This deck divides the two equipment bays of a small balancing robot and carries its circuit boards. Datum: deck centre, x and y in mm.

- Six M6 rods on a 122 mm radius, the first on +x. Sleeves of 12 mm diameter clamp the deck from both sides; one post may carry 100 N.
- Board spacers with M3 studs 6 mm long:
  - ±39, ±47 about (0, 0)
  - ±32, ±24 about (-10, -85)
  - ±32, ±19.5 about (-4, 83.5)
  - ±19.5, ±32 about (85.5, 0)
  - (-50, -37), (-50, -23), (-50, -13), (-50, 1)
- Leads pass down at x -36 to -11, y -53; at x -20 to 16, y 58; and near (41, -73).
- A keypad, 66 × 44 mm, rests centred on (-87, 50), its long side at 150°.
- The lower bay must stay visible from above.
- Dry indoor use; four a year.

The deck must be clear, flat and full of accurately placed holes, and only four are needed. Laser-cut acrylic sheet does this without tooling.

It is 6 mm thick, so the 6 mm studs engage fully and end flush below. The 20 stud holes are drilled and tapped M3 right through.

The diameter is 270 mm. That leaves 9.7 mm of acrylic outside each 6.6 mm rod hole and room for the keypad's feet. A post load of 100 N on the sleeve's ring of about 68 mm² gives 1.5 MPa, which is low for acrylic.

Three slots take the leads: 48 × 14 mm, 44 × 14 mm and 24 × 18 mm. Their corners have a 6 mm radius, because a sharp inside corner would start cracks and chafe the leads. The narrowest bridge between a slot and a tapped hole is about 3 mm.

The part in FreeCAD (millimetres):

```python
"""Middle deck."""

import math
import FreeCAD as App
import Part
from FreeCAD import Vector

CLEAR = {3: 3.4, 4: 4.5, 5: 5.5, 6: 6.6}  # clearance holes, by thread
DECK_D, POST_AT, POSTS = 270, 122, 6
MIDDLE_T = 6
BOARDS = {"controller": (88, 104, 39, 47), "sensor": (92, 104, 39, 47), "power": (72, 56, 32, 24), "regulator": (72, 47, 32, 19.5), "switch": (47, 72, 19.5, 32),
          "driver": (66, 60, 29, 26), "keypad": (66, 44, 29, 18)}
CENTRES = {"controller": (0, 0), "power": (-10, -85), "regulator": (-4, 83.5), "switch": (85.5, 0)}
LAMP_SCREWS = [(11, -7), (11, 7)]
LAMP_CENTRES = [(-61, -30), (-61, -6)]


def polar(r, angle):
    return r * math.cos(math.radians(angle)), r * math.sin(math.radians(angle))


POST_HOLES = [polar(POST_AT, k * 360 / POSTS) for k in range(POSTS)]


def screw_holes(name):
    return [(x * BOARDS[name][2], y * BOARDS[name][3]) for x in (-1, 1) for y in (-1, 1)]


def shifted(points, by):
    return [(x + by[0], y + by[1]) for x, y in points]


MIDDLE_TAPS = [*[p for name, centre in CENTRES.items() for p in shifted(screw_holes(name), centre)], *[p for centre in LAMP_CENTRES for p in shifted(LAMP_SCREWS, centre)]]
MIDDLE_SLOTS = [((-13, -55), 48, 14, 0, 6), ((-2, 56), 44, 14, 0, 6), ((42, -72), 24, 18, 90, 6)]  # ways for the leads
thickness = MIDDLE_T
slots = MIDDLE_SLOTS
holes = [(3, MIDDLE_TAPS)]

plate = Part.makeCylinder(DECK_D / 2, thickness)
cutters = []
for centre, length, width, angle, corner in slots:
    slot = Part.makeBox(length, width, thickness + 2, Vector(-length / 2, -width / 2, -1))
    upright = [e for e in slot.Edges if e.BoundBox.ZLength > thickness]
    slot = slot.makeFillet(corner, upright)
    slot.rotate(Vector(0, 0, 0), Vector(0, 0, 1), angle)
    slot.translate(Vector(*centre, 0))
    cutters.append(slot)
for d, places in ((CLEAR[6], POST_HOLES), *holes):
    for x, y in places:
        cutters.append(Part.makeCylinder(d / 2, thickness + 2, Vector(x, y, -1)))

result = plate.cut(cutters)
Part.show(result)
```
